This part joins the port float of a survey catamaran to its folding arm. Datum is the middle of the hinge axis, which runs fore and aft; the float's centre plane is 39 mm outboard, and its curved deck (surface supplied) crowns 20 mm below.

The arm has hinge lugs from 40 to 51 and from 77 to 88 mm either side of the middle, with 8 mm pins in bushes of 9.8 mm outside diameter, which are bonded in; those in this part have 1.2 mm flanges. Its end face is 331 mm long, from 7 mm inboard to 70 mm outboard at hinge height, and must butt here. The float folds 60° inward. A latch hook 14 mm wide needs a 5 x 30 mm keeper pin 67.5 mm outboard and 12 mm below. Its lever, 72 mm long, pivots on the arm 42.5 mm outboard and 26.5 mm above, and points outboard and 57° down. An M8 cable socket with an M12 x 1.5 panel thread and a nut 17 mm across flats faces up, 25 mm outboard and 32 mm aft; its lead goes down through a slot in the deck.

The hanging float puts 72 N on it; allow 10 N m for knocks. It works wet, 40 a year.

The part blends an arm's end into a curved deck and holds hinge eyes, a latch recess and a socket. PA12 powder printing gives all of that in one piece; it is filled and painted.

The underside follows the deck with a 0.15 mm glue line and spreads to about 370 mm in length, so the bond is broad. The hanging float makes only 72 N x 39 mm = 2.8 N m.

Two eyes 23.2 mm wide fit the arm's 26 mm gaps, which leaves room for bush flanges. They are 18 mm across with a 10 mm bore, so the wall is 4 mm. A wedge is cut away beside them for the 60° fold.

The keeper pin slides in from a pocket ahead of the latch slot. The hook pulls along its lever, on a line 50 mm from the hinge, so at 10 N m the pin sees 200 N.

The socket sits in a 3 mm wall with a hexagonal pocket below that holds its nut. Two pockets from below save nylon under a 5 mm roof.

The model, in FreeCAD:

```python
"""Port saddle, in the boat's coordinates: x to port, y aft, z up. The middle of the hinge axis is at (341, -15, 193)."""

import math

import FreeCAD as App
import Part
from FreeCAD import Vector

SKIN = 3
BOND = 0.15
GLAND_WALL = 3
GLAND_NUT = 17
FLOAT_X = 380
CHINE = 108
CAP_SEAM = -558
STERN_FLOOR = 93
FLOAT = [(-590, 21, 149, 72, 2.1, 2, 0.12, 0.1), (CAP_SEAM, 31, 152, 56, 2.1, 2, 0.2, 0.12), (-500, 46, 156, 33, 2.1, 2, 0.36, 0.14),
         (-420, 59, 161, 15, 2.1, 2, 0.46, 0.15), (-300, 71, 166, 3, 2.1, 2.05, 0.44, 0.16), (-170, 78, 170, 0, 2.15, 2.05, 0.36, 0.19),
         (60, 80, 174, 0, 2.35, 2.05, 0.25, 0.26), (280, 80, 179, 11, 2.6, 2.05, 0.18, 0.3), (350, 80, 181, 20, 2.7, 2.2, 0.17, 0.3),
         (410, 80, 184, 48, 2.8, 3, 0.15, 0.22), (460, 80, 186, 81, 2.85, 4.2, 0.14, 0.1), (505, 80, 188, STERN_FLOOR, 2.9, 5, 0.13, 0.06),
         (680, 79, 195, STERN_FLOOR, 3.1, 5, 0.09, 0.06)]
SEAM_Z = 193
SADDLE = [(135, 385, -222, 190, 52, 60), (172, 380, -202, 171, 41, 50), (SEAM_Z, 376, -181, 150, 35, 42)]  # z, middle, nose, tail, width outboard and inboard
FOOT = App.Placement(Vector(341, -15, SEAM_Z), App.Rotation())
FOLD = 60
KNUCKLE_R = 9
BUSH_D = 10
BUSH_FLANGE = 1.2
LUG_IN, EYE_IN, EYE_OUT, LUG_OUT = 40, 51, 77, 88
FOOT_LATCH = App.Placement(Vector(383.5, -15, 219.5), App.Rotation(Vector(0, 1, 0), 57))
LATCH_SPAN = 46
LATCH_W = 14
LATCH_L = 72
LATCH_FLOOR = 8
LATCH_PIN = 5
CHEEK = 15
SLOT = LATCH_W / 2 + 0.3
KEEPER_HOLE = LATCH_PIN + 0.2
FOOT_SOCKET = Vector(366, 17, SEAM_Z)


def curve(rows):
    """A function that runs smoothly through the rows by their first column, without overshoot."""
    steps = [b[0] - a[0] for a, b in zip(rows, rows[1:])]
    columns = []
    for values in list(zip(*rows))[1:]:
        rates = [(b - a) / h for a, b, h in zip(values, values[1:], steps)]
        slopes = [rates[0], *rates]
        for _ in range(30):
            for k in range(1, len(steps)):
                share = steps[k] / (steps[k - 1] + steps[k])
                slope = (share * (3 * rates[k - 1] - slopes[k - 1]) + (1 - share) * (3 * rates[k] - slopes[k + 1])) / 2
                most = 3 * min(abs(rates[k - 1]), abs(rates[k])) * (rates[k - 1] * rates[k] > 0)
                slopes[k] = max(-most, min(most, slope))
            slopes[0], slopes[-1] = (3 * rates[0] - slopes[1]) / 2, (3 * rates[-1] - slopes[-2]) / 2
        columns.append((values, slopes))

    def at(u):
        k = max(0, min(len(steps) - 1, sum(r[0] <= u for r in rows) - 1))
        t, h = (u - rows[k][0]) / steps[k], steps[k]
        return [(1 + 2 * t) * (1 - t) ** 2 * v[k] + t * (1 - t) ** 2 * h * s[k] + t * t * (3 - 2 * t) * v[k + 1] + t * t * (t - 1) * h * s[k + 1] for v, s in columns]
    return at


def arch(t, fullness):
    """Across (1 to -1) and rise (0 to 1 to 0) of an oval arch, for t from 0 to 1."""
    c, s = math.cos(math.pi * t), math.sin(math.pi * t)
    k = (abs(c) ** fullness + abs(s) ** fullness) ** (-1 / fullness)
    return k * c, k * s


def spaced(a, b, step):
    count = max(round(abs(b - a) / step), 2)
    return [a + (b - a) * k / count for k in range(count + 1)]


float_at = curve(FLOAT)
saddle_at = curve(SADDLE)


def deck(y, t):
    half, top, _, full, _, lean, _ = float_at(y)
    w, r = arch(t, full)
    return Vector((half - SKIN) * (1 - lean * r) * w, y, CHINE + (top - SKIN - CHINE) * r)


def foil(nose, tail, rise, w):
    return (nose + tail) / 2 + ((tail - nose) / 2 - SKIN - 0.1 * abs(rise)) * w


def saddle_out(z, t, inner=False):
    x, nose, tail, outboard, inboard = saddle_at(z)
    w, r = arch(t, 2.36 if inner else 2.15)
    rise = (SKIN - inboard if inner else outboard - SKIN) * r
    return Vector(x + rise, foil(nose, tail, rise, w), z)


def saddle_in(z, t):
    return saddle_out(z, t, True)


def section(skin, u, grow=0.0):
    """The points of a skin's section at u, grown outward square to the skin; they stay in the section's plane."""
    heart = (skin(u, 0) + skin(u, 1)) * 0.5
    square = (skin(u, 1) - heart).cross(skin(u, 0.5) - heart).normalize()
    points = []
    for t in spaced(0, 1, 0.05):
        p = skin(u, t)
        along = skin(u, min(t + 1e-3, 1)) - skin(u, max(t - 1e-3, 0))
        normal = along.cross(skin(u + 0.01, t) - p).normalize()
        out = (p - heart if t in (0, 1) else along.cross(square)).normalize()
        out = out if out.dot(p - heart) > 0 else out * -1
        points.append(p + out * (grow / max(abs(normal.dot(out)), 0.35)))
    return points


def outline(*runs):
    """A closed wire through runs of points: a spline along each, and straight from one to the next."""
    edges = []
    for run, after in zip(runs, runs[1:] + runs[:1]):
        spline = Part.BSplineCurve()
        spline.interpolate(Points=run, Parameters=[float(k) for k in range(len(run))])
        edges.append(spline.toShape())
        if (after[0] - run[-1]).Length > 1e-6:
            edges.append(Part.LineSegment(run[-1], after[0]).toShape())
    return Part.Wire(edges)


def ring(upper, lower, u, grow):
    a, b = section(upper, u, grow), section(lower, u, grow)
    return outline(a, [a[-1], *b[-2:0:-1], a[0]])


def whole(upper, lower, a, b, step, grow):
    """The solid between two skins that meet along their edges, from station a to b."""
    return Part.makeLoft([ring(upper, lower, u, grow) for u in spaced(a, b, step)], True, False, False, 8)


def half(skin, a, b, step, grow):
    """The solid under one skin."""
    return Part.makeLoft([outline(section(skin, u, grow)) for u in spaced(a, b, step)], True, False, False, 8)


def block(x0, x1, y0, y1, z0, z1):
    return Part.makeBox(x1 - x0, y1 - y0, z1 - z0, Vector(x0, y0, z0))


def axle(d, y0, y1, x=0, z=0):
    return Part.makeCylinder(d / 2, y1 - y0, Vector(x, y0, z), Vector(0, 1, 0))


def slab(w, l, r, z0, z1, x=0, y=0):
    """An upright prism with round corners."""
    box = block(x - w / 2, x + w / 2, y - l / 2, y + l / 2, z0, z1)
    return box.makeFillet(r, [e for e in box.Edges if e.BoundBox.ZLength > (z1 - z0) / 2])


def bar(corners, y0, y1):
    """A prism along y through corners (x, z)."""
    points = [Vector(x, y0, z) for x, z in corners]
    return Part.Face(Part.makePolygon(points + points[:1])).extrude(Vector(0, y1 - y0, 0))


def hexagon(across, z0, z1):
    r = across / 2 / math.cos(math.pi / 6)
    points = [Vector(r * math.cos(k * math.pi / 3), r * math.sin(k * math.pi / 3), z0) for k in range(6)]
    return Part.Face(Part.makePolygon(points + points[:1])).extrude(Vector(0, 0, z1 - z0))


def gland_seat(at, depth):
    """The panel hole for the socket's M12 thread, and the pocket behind it that holds its nut."""
    hole = Part.makeCylinder(12.3 / 2, GLAND_WALL + 2, Vector(0, 0, -GLAND_WALL - 1))
    return hole.fuse(hexagon(GLAND_NUT + 0.4, -depth, -GLAND_WALL)).removeSplitter().translated(at)


def at_plane(plane, *solids):
    return [s.transformed(plane.toMatrix()) for s in solids]


def both(y0, y1):
    return [(y0, y1), (-y1, -y0)]


def eye_room(plane, swing):
    """What the folding piece gives way: the wedge that the fork's face sweeps, the lugs' pockets, and windows for pins and clips."""
    slope = 1 / math.tan(math.radians(swing))
    wedge = bar([(slope, 1), (-45, 1), (-45, -45), (-45 * slope, -45)], -200, 200)
    pockets = [axle(2 * KNUCKLE_R + 1.2, *ys) for ys in both(LUG_IN - 1, LUG_OUT + 1)]
    windows = [block(-30, 7, *ys, -18, 1) for ys in [(-LUG_IN + 0.5, LUG_IN - 0.5), *both(LUG_OUT + 0.2, LUG_OUT + 7)]]
    return at_plane(plane, wedge.multiFuse(pockets + windows))


EYE_SPANS = both(EYE_IN + BUSH_FLANGE + 0.2, EYE_OUT - BUSH_FLANGE - 0.2)


def eye_lugs(plane, swing):
    root = [(0, 0), (12, 0), (12, -14), (-13 / math.tan(math.radians(swing)), -13)]
    return at_plane(plane, *(bar(root, *ys).fuse(axle(2 * KNUCKLE_R, *ys)).removeSplitter() for ys in EYE_SPANS))


def eye_bores(plane):
    return at_plane(plane, *(axle(BUSH_D, *ys) for ys in both(EYE_IN, EYE_OUT)))


def latch_pocket(plane):
    """The lever's slot, and the finger scoop beyond its tail."""
    slot = bar([(0, 40), (0, -LATCH_FLOOR), (LATCH_SPAN + 6, -LATCH_FLOOR), (LATCH_SPAN + 18, 0), (LATCH_SPAN + 18, 40)], -SLOT, SLOT)
    scoop = slab(40, 22, 10, -1, 40, LATCH_L + 3)
    return slot.fuse(scoop).removeSplitter().transformed(plane.toMatrix())


def keeper_hole(at):
    return axle(KEEPER_HOLE, at.y - CHEEK - 1, at.y + CHEEK + 1, at.x, at.z)


def make_port_saddle():
    part = whole(saddle_out, saddle_in, 140, SEAM_Z, 13, SKIN)
    part = part.cut([slab(40, 95, 19, 130, SEAM_Z - 5, 378, -115), slab(40, 80, 19, 130, SEAM_Z - 5, 378, 76)])  # lightening
    part = part.cut(eye_room(FOOT, FOLD))
    part = part.multiFuse(eye_lugs(FOOT, FOLD))
    part = part.cut(half(deck, -240, 210, 25, SKIN + BOND).translated(Vector(FLOAT_X, 0, 0)))
    part = part.cut([*eye_bores(FOOT), latch_pocket(FOOT_LATCH), gland_seat(FOOT_SOCKET, 45)])
    keeper = FOOT_LATCH.multVec(Vector(LATCH_SPAN, 0, 0))
    part = part.cut(block(keeper.x - 14, keeper.x + 2.8, keeper.y - 3 * CHEEK - 2, keeper.y - CHEEK, 150, keeper.z + 2.8))  # the keeper pin goes in from here
    return part.cut(keeper_hole(keeper))


result = make_port_saddle()
Part.show(result)
```
